The arm of a wall-mounted robot is a closed box, and this is its right side. x runs from the shoulder axis to the tool axis at 630, y outward from the arm's middle, z up from the floor plate.
- Outer face on the floor: an arc of R79 round the shoulder from (−79, 0) to (0, 79), then (112, 79), (158, 53), (472, 53), (518, 79), (633, 79), (696, 38), (696, 0). The floor is aluminium and projects by about 4 mm or more.
- The roof sheet, 4 thick, lies between the walls with its upper face at z 122, and falls by 18.5° behind x 139. It has 10 mm tabs at x 200 and 320.
- Two 3 mm cross-webs at x 171 and 388 have 26 mm tabs centred at z 60.
- A hood over the tip needs the edge below a 45° line from (548, 120) down to z 42.
- A lid lies on the roof's slope over the shoulder. Its skirt hangs outside the wall and covers the upper edge from the rear to about x 46.
- Cable ties pass through the wall under the roof's edge at x 427 and 495.
- Load: 589 N at the tool axis, shared with the opposite wall.
- Hands touch the outer edges. 100 a year.

A strip bent on edge gives this wall its depth without joints along the side. It is 4 mm 5052-H32, which bends at a 5 mm inside radius without cracking and welds well. Rolling forms the arc round the shoulder, and six bends do the rest. The strip ends on the arm's middle line at both ends, where it meets the opposite wall.

The level edge is at 120 mm, so the roof stands 2 mm proud and the step takes a fillet weld. The same edge follows the roof's slope to the rear and dips under the hood. The laser cuts all of it in the flat, with the notches and slots for the tabs, so the box locates itself before welding. Slots have 0.6 mm of play.

Two more notches, 14 wide and 6 deep, lie in the upper edge for the cable ties. Outer edges are broken by 0.3 mm, except round the shoulder, where the lid's skirt covers the edge.

CAD program (CadQuery, mm):

```python
"""Right wall. It lies at negative y here: the brief's y, which runs outward, is this program's -y."""

import math
import cadquery as cq

REACH = 630
BREAK = 0.3  # cut edges that a hand meets are broken by this much
END_Y, WAIST_Y, WALL_T, WALL_H, BEND_R = 79, 53, 4, 120, 5
TAPER_X, WAIST_X = 112, 158  # from either axis
CHEEK_X, NOSE_X, NOSE_Y = REACH + 3, REACH + 66, 38
KNEE_X, SLOPE, TOP_T, TOP_PROUD = 139, 18.5, 4, 2
DIP_X, NOSE_H = 548, 42  # the wall's edge under the hood
TOP_TABS = (200, 320)
TAB_W = 10
TAB_PLAY = 0.6
TIE_X, TIE_W, TIE_H = 427, 14, 6  # notches in the walls' edge
BULKHEAD_X = (171, 388)
BULKHEAD_T = 3
BULKHEAD_TAB_H = 26
TOP_H = WALL_H + TOP_PROUD


def sin(a):
    return math.sin(math.radians(a))


def cos(a):
    return math.cos(math.radians(a))


def tan(a):
    return math.tan(math.radians(a))


def rounded(corners):
    """A face from corners (x, y) or (x, y, radius)."""
    face = cq.Face.makeFromWires(cq.Wire.makePolygon([cq.Vector(c[0], c[1], 0) for c in corners], close=True))
    for x, y, radius in (c for c in corners if len(c) > 2):
        corner = min(face.Vertices(), key=lambda v: (v.Center() - cq.Vector(x, y, 0)).Length)
        face = face.fillet2D(radius, [corner])
    return face


WALL_LINE = [(0, END_Y), (TAPER_X, END_Y), (WAIST_X, WAIST_Y), (REACH - WAIST_X, WAIST_Y), (REACH - TAPER_X, END_Y), (CHEEK_X, END_Y), (NOSE_X, NOSE_Y), (NOSE_X, 0)]
TAPER = math.degrees(math.atan2(END_Y - WAIST_Y, WAIST_X - TAPER_X))
TIE_PLACES = [((TIE_X, WAIST_Y), 0), ((REACH - (TAPER_X + WAIST_X) / 2, (END_Y + WAIST_Y) / 2), TAPER)]


def edge_height(x):
    """The side walls' edge on the rear slope."""
    return TOP_H - (KNEE_X - x) * tan(SLOPE) - TOP_PROUD / cos(SLOPE)


def wall_line(inward):
    """The wall's corners on a line so far inside its outer face, each with its bend's angle (positive turns inward)."""
    points = [cq.Vector(x, y, 0) for x, y in WALL_LINE]
    ways = [(b - a).normalized() for a, b in zip(points, points[1:])]
    result = []
    for p, a, b in zip(points, ways[:1] + ways, ways + ways[-1:]):
        q = p + cq.Vector(a.y + b.y, -a.x - b.x, 0) * (inward / (1 + a.dot(b)))
        result.append((q.x, q.y, -math.degrees(math.atan2(a.cross(b).z, a.dot(b)))))
    return result


def make_left_wall():
    """Rolled round the shoulder and bent six times; its edges are cut square to the sheet."""
    outer = [(x, y, BEND_R + WALL_T * (turn > 0)) if abs(turn) > 1 else (x, y) for x, y, turn in wall_line(0)]
    inner = [(x, y, BEND_R + WALL_T * (turn < 0)) if abs(turn) > 1 else (x, y) for x, y, turn in wall_line(WALL_T)]
    middle = END_Y - WALL_T / 2
    inside = END_Y - WALL_T
    shoulder = (
        cq.Workplane("XY")
        .moveTo(0, END_Y)
        .threePointArc((END_Y * cos(135), END_Y * sin(135)), (-END_Y, 0))
        .lineTo(-inside, 0)
        .threePointArc((inside * cos(135), inside * sin(135)), (0, inside))
        .close()
        .extrude(WALL_H)
    )
    wall = cq.Workplane("XY").add(rounded(outer + inner[::-1])).extrude(WALL_H).union(shoulder)

    # The rear slope: along the side and across the taper
    wall = wall.cut(
        cq.Workplane("XZ", origin=(0, END_Y + 1, 0))
        .polyline([(0, edge_height(0)), (TAPER_X, edge_height(TAPER_X)), (TAPER_X, TOP_H), (0, TOP_H)])
        .close()
        .extrude(10)
    )
    x, y, _ = wall_line(WALL_T / 2)[1]
    wall = wall.cut(
        cq.Workplane(cq.Plane((x, y, 0), (cos(TAPER), -sin(TAPER), 0), (-sin(TAPER), -cos(TAPER), 0)))
        .polyline([(-8, edge_height(x - 8 * cos(TAPER))), (40, edge_height(x + 40 * cos(TAPER))), (-8, TOP_H + 5)])
        .close()
        .extrude(5, both=True)
    )

    # The dip under the hood, notches for the top's tabs and for ties, slots for the bulkheads
    dip_end = DIP_X + WALL_H - NOSE_H
    wall = wall.cut(
        cq.Workplane("XZ")
        .polyline([(DIP_X, WALL_H), (dip_end, NOSE_H), (NOSE_X + 1, NOSE_H), (NOSE_X + 1, WALL_H)])
        .close()
        .extrude(END_Y + 1, both=True)
        .edges(cq.selectors.NearestToPointSelector((dip_end, 0, NOSE_H)))
        .fillet(10)
    )
    wall = wall.cut(
        cq.Workplane("XZ")
        .pushPoints([(x, WALL_H) for x in TOP_TABS])
        .rect(TAB_W + TAB_PLAY, 2 * (TOP_T - TOP_PROUD))
        .extrude(END_Y + 1, both=True)
    )
    wall = wall.cut(
        cq.Workplane("XZ")
        .pushPoints([(x, WALL_H / 2) for x in BULKHEAD_X])
        .rect(BULKHEAD_T + TAB_PLAY, BULKHEAD_TAB_H + TAB_PLAY)
        .extrude(END_Y + 1, both=True)
    )
    for (x, y), a in TIE_PLACES:
        wall = wall.cut(
            cq.Workplane("XY")
            .box(TIE_W, 3 * WALL_T, 2 * TIE_H)
            .rotate((0, 0, 0), (0, 0, 1), a)
            .translate((x, y, WALL_H))
        )

    # The outer edges are broken; the slope round the shoulder lies under the lid's skirt
    skin = rounded(outer + [(0, 0)]).outerWire()

    def is_outer(edge):
        p = edge.positionAt(0.5)
        return (
            edge.BoundingBox().zmin > 1
            and p.x > 1
            and p.y > 1
            and skin.distance(cq.Vertex.makeVertex(p.x, p.y, 0)) < 0.01
        )

    wall = wall.edges().filter(is_outer).chamfer(BREAK)

    gates = []
    for a in range(90, 190, 9):
        z = edge_height(middle * cos(a))
        corners = ((middle - 5, z), (middle + 5, z), (middle + 5, TOP_H), (middle - 5, TOP_H))
        gates.append(cq.Wire.makePolygon([cq.Vector(r * cos(a), r * sin(a), h) for r, h in corners], close=True))
    return wall.cut(cq.Workplane(obj=cq.Solid.makeLoft(gates)))


result = make_left_wall().mirror("XZ")
```
